This is the outer half of a notebook's lid, 298 mm wide with a front edge bowed by 6 mm; it protects a 282 x 211 mm screen whose back lies 7.0 mm behind the lid's inner face. Take x from the middle, y forward from the hinge axis, z from that face: the inner frame meets it at z 4.75, the lid may be 10 mm thick, and its front edge, flush with the base's, lies at y 231.5 in the middle. M2 points with seats at z 2.8 are needed for hinges (x ±109.5, ±123.5, y 6.6), screen (±144, y 20 and 210), inverter (0 and 88, y 4) and frame (±98, y 4; ±36, ±72, y 224.5). The frame's 5 mm hooks, with 0.4 mm barbs at z 5.65, meet the sides at y 38.5, 74.5, 112.5, 150.5, 218.2 and the rear at x -65, 10, 55. Openings across the joint: latch 30 x 5 in front, strips 42 x 5 at y 182.5, and on the hinge axis 4 mm shafts at x ±129.5 and a 5.4 mm way for the display cables at x -11.5; a 75 x 10 mm badge lies at y 195.5. Hinge parts need the rear corners beyond x ±129.5, and a cable tower 17 mm at x -21. A palm presses 100 N; 100,000 a year.

Stiffness over the screen decides the material. Plastic would need about 4.6 mm, and the lid has room for less than 3, so I die-cast aluminium A380, 1.5 mm thick, with 3 degrees of draft. The lid is then 9.5 mm thick, with 1 mm between skin and screen. A point load bends the skin about 0.034 mm per newton, so above some 30 N it rests on the screen's back. I leave out ribs to stay thin; the 100 N must be tested.

Sixteen bosses are drilled and tapped after casting, and the holes stop 1.7 mm short of the outer face. A rib ties each pair of hinge bosses together and to the wall. The hook grooves are undercuts, so they are milled, 0.55 mm deep, instead of adding slides to the die. Latch, strips, shafts and cables pass through half-openings in the rim, which the die forms directly. More ribs guide the latch and back up its spring and the strips. The badge's recess is 0.5 mm deep, with the skin thickened behind it, which leaves only 0.5 mm to the screen there.

The part in CadQuery (millimetres):

```python
"""Lid shell.

x and z are the brief's. y runs the other way, rearward from the middle of the notebook's depth:
the hinge axis lies at y 112.5, so the brief's y is 112.5 minus the y used here.
"""

import cadquery as cq

WIDTH, DEPTH, BOW = 298, 238, 6  # the front edge bows out in the middle
SIDE, REAR = WIDTH / 2, DEPTH / 2
WALL = 1.5
LID_WALL = 1.5
EDGE_R = 3
END_R = 3.5
CAST_DRAFT = 3
LID_T = 9.5
LID_SEAM, LID_BOSS = LID_T / 2, 2.8
AXIS_Y = 112.5
LID_REAR, CORNER_X, CORNER_Y = AXIS_Y + 4.7, 129.5, AXIS_Y - 7.2
LCD_Y = -2.5
LCD_W = 282
RAIL_HOLE = 3
RAIL_ENDS = (-95, 95)
RAIL_SCREWS = [(s * (LCD_W / 2 + RAIL_HOLE), LCD_Y + y) for s in (-1, 1) for y in RAIL_ENDS]
BEZEL_SCREWS = [(x, -112) for x in (-72, -36, 36, 72)] + [(-98, 108.5), (98, 108.5)]  # the inner pair takes the pull of the latch
SIDE_SNAPS = (-105.7, -38, 0, 38, 74)
REAR_SNAPS = (-65, 10, 55)
GROOVE_Z, GROOVE_W, GROOVE_D, GROOVE_L, GROOVE_DEPTH = 5.6, 1.2, 6, 4, 0.55  # where they catch in the shell
INVERTER, INVERTER_EARS = (44, 108.5), (-44, 44)
INVERTER_SCREWS = [(INVERTER[0] + x, INVERTER[1]) for x in INVERTER_EARS]
LID_TAP = 4.3
LID_DRILL = 5
TOWER_X = -21
TOWER_L = 17
CABLE_WAY = 5.4
BADGE_Y = -83
BADGE_W = 75
BADGE_D = 10
BADGE_SINK = 0.5
STRIP_Y, STRIP_L, SLOT_H = -70, 42, 5
LATCH_SLOT = 30
LATCH_Y = -114.5
LATCH_END = -16
SPRING_L = 14
SHAFT_D = 4
LEAF_X = 116.5
LEAF_HOLES = [(-7, -6.6), (7, -6.6)]
LEAF_SCREWS = [(s * LEAF_X + x, AXIS_Y + y) for s in (-1, 1) for x, y in LEAF_HOLES]
LID_TAPS = BEZEL_SCREWS + RAIL_SCREWS + LEAF_SCREWS + INVERTER_SCREWS  # M2


def prism(shape, z0, z1, draft=0):
    """A sketch drawn from level z0 to level z1; it narrows on the way by the draft."""
    part = shape.extrude(abs(z1 - z0), taper=draft)
    if z1 < z0:
        part = part.mirror("XY")
    return part.translate((0, 0, z0))


def rounds(places, d, z0, z1, draft=0):
    return prism(cq.Workplane("XY").pushPoints(places).circle(d / 2), z0, z1, draft)


def pads(places, w, d, z0, z1, r=0, draft=0):
    shape = cq.Workplane("XY").pushPoints(places)
    if 2 * r == d:
        shape = shape.slot2D(w, d)
    elif r:
        shape = shape.placeSketch(cq.Sketch().rect(w, d).vertices().fillet(r))
    else:
        shape = shape.rect(w, d)
    return prism(shape, z0, z1, draft)


def slot(plane, offset, at, length, height, reach):
    """A round-ended opening across the seam of the lid."""
    shape = cq.Workplane(plane).workplane(offset=offset).center(at, LID_SEAM)
    shape = shape.slot2D(length, height) if length > height else shape.circle(height / 2)
    return shape.extrude(reach, both=True)


def outline(inset=0, rear=REAR):
    """Base and lid seen from above."""
    x, front = SIDE - inset, inset - REAR
    return (
        cq.Workplane("XY")
        .moveTo(-x, front + BOW)
        .bezier([(0, front - BOW), (x, front + BOW)], includeCurrent=True)
        .lineTo(x, rear - inset)
        .lineTo(-x, rear - inset)
        .close()
    )


def hull(inset=0):
    """The lid's half as a solid, from its seam to its face; with an inset, the room inside it."""
    return (
        prism(outline(inset, LID_REAR), LID_SEAM, LID_T - inset, CAST_DRAFT)
        .faces(">Z").edges("<Y").fillet(END_R - inset)
        .faces(">Z").edges(">Y").fillet(END_R - inset)
        .edges().filter(lambda e: abs(e.Center().x) > SIDE - 5 and e.Center().z > LID_SEAM + 0.1)
        .fillet(EDGE_R - inset)
    )


def lid_hull(inset=0):
    """A half of the lid, its rear edge cut back for the hinge caps and the cable tower."""
    corners = [(s * (CORNER_X + 20), CORNER_Y + 20) for s in (-1, 1)]
    return (
        hull(inset)
        .cut(pads(corners, 40.5 + 2 * inset, 40.5 + 2 * inset, LID_T, LID_SEAM, 1 + inset, CAST_DRAFT))
        .cut(pads([(TOWER_X, CORNER_Y + 20)], TOWER_L + 1.5 + 2 * inset, 40.5 + 2 * inset, LID_T, LID_SEAM, 1 + inset, CAST_DRAFT))
    )


def lid_openings():
    """What is cut across the lid's seam: latch slot, side covers, hinge shafts and display cables."""
    return [
        slot("XZ", REAR, 0, LATCH_SLOT, SLOT_H, 3),
        *[slot("YZ", x, STRIP_Y, STRIP_L, SLOT_H, 2.5) for x in (-SIDE, SIDE)],
        *[slot("YZ", x, AXIS_Y, 0, d, 2.5)
          for x, d in ((-CORNER_X, SHAFT_D + 0.6), (CORNER_X, SHAFT_D + 0.6), (TOWER_X + TOWER_L / 2 + 1, CABLE_WAY))],
    ]


machined = True

root, seat = LID_T - LID_WALL + 0.1, LATCH_END - SPRING_L
shell = (
    lid_hull()
    .cut(lid_hull(LID_WALL))
    .union(pads([(0, BADGE_Y)], BADGE_W + 3, BADGE_D + 3, root, LID_T - LID_WALL - BADGE_SINK, BADGE_D / 2 + 1.5, CAST_DRAFT))
    .cut(pads([(0, BADGE_Y)], BADGE_W + 0.6, BADGE_D + 0.6, LID_T, LID_T - BADGE_SINK, BADGE_D / 2 + 0.3, CAST_DRAFT))
    .union(rounds(LID_TAPS, 4.9, root, LID_BOSS, CAST_DRAFT))
    .union(pads([(s * (LEAF_X - 3), AXIS_Y - 6.5) for s in (-1, 1)], 31, 1.8, root, 3.6, 0, CAST_DRAFT))  # ties the hinge bosses to each other and to the wall
    .union(pads([((seat + 22) / 2, LATCH_Y + 4)], 24 - seat, 1.7, root, 2.5, 0, CAST_DRAFT))  # guide of the latch
    .union(pads([(seat - 0.82, LATCH_Y + 1)], 1.8, 7, root, 2.5, 0, CAST_DRAFT))  # seat of its spring
    .union(pads([(s * (SIDE - 3.4), STRIP_Y) for s in (-1, 1)], 1.6, 24, root, 4, 0, CAST_DRAFT))  # behind the side covers
)
for opening in lid_openings():
    shell = shell.cut(opening)

if machined:
    reach = GROOVE_DEPTH - GROOVE_D / 2 - WALL
    side_grooves = [(s * (SIDE + reach), y) for y in SIDE_SNAPS for s in (-1, 1)]
    rear_grooves = [(x, LID_REAR + reach) for x in REAR_SNAPS]
    for places, angle in ((side_grooves, 90), (rear_grooves, 0)):
        groove = cq.Workplane("XY").pushPoints(places).slot2D(GROOVE_D + GROOVE_L, GROOVE_D, angle)
        shell = shell.cut(prism(groove, GROOVE_Z, GROOVE_Z + GROOVE_W))
    shell = shell.cut(rounds(LID_TAPS, 2, LID_BOSS, LID_BOSS + LID_TAP))
    shell = shell.cut(rounds(LID_TAPS, 1.6, LID_BOSS, LID_BOSS + LID_DRILL))

result = shell
```
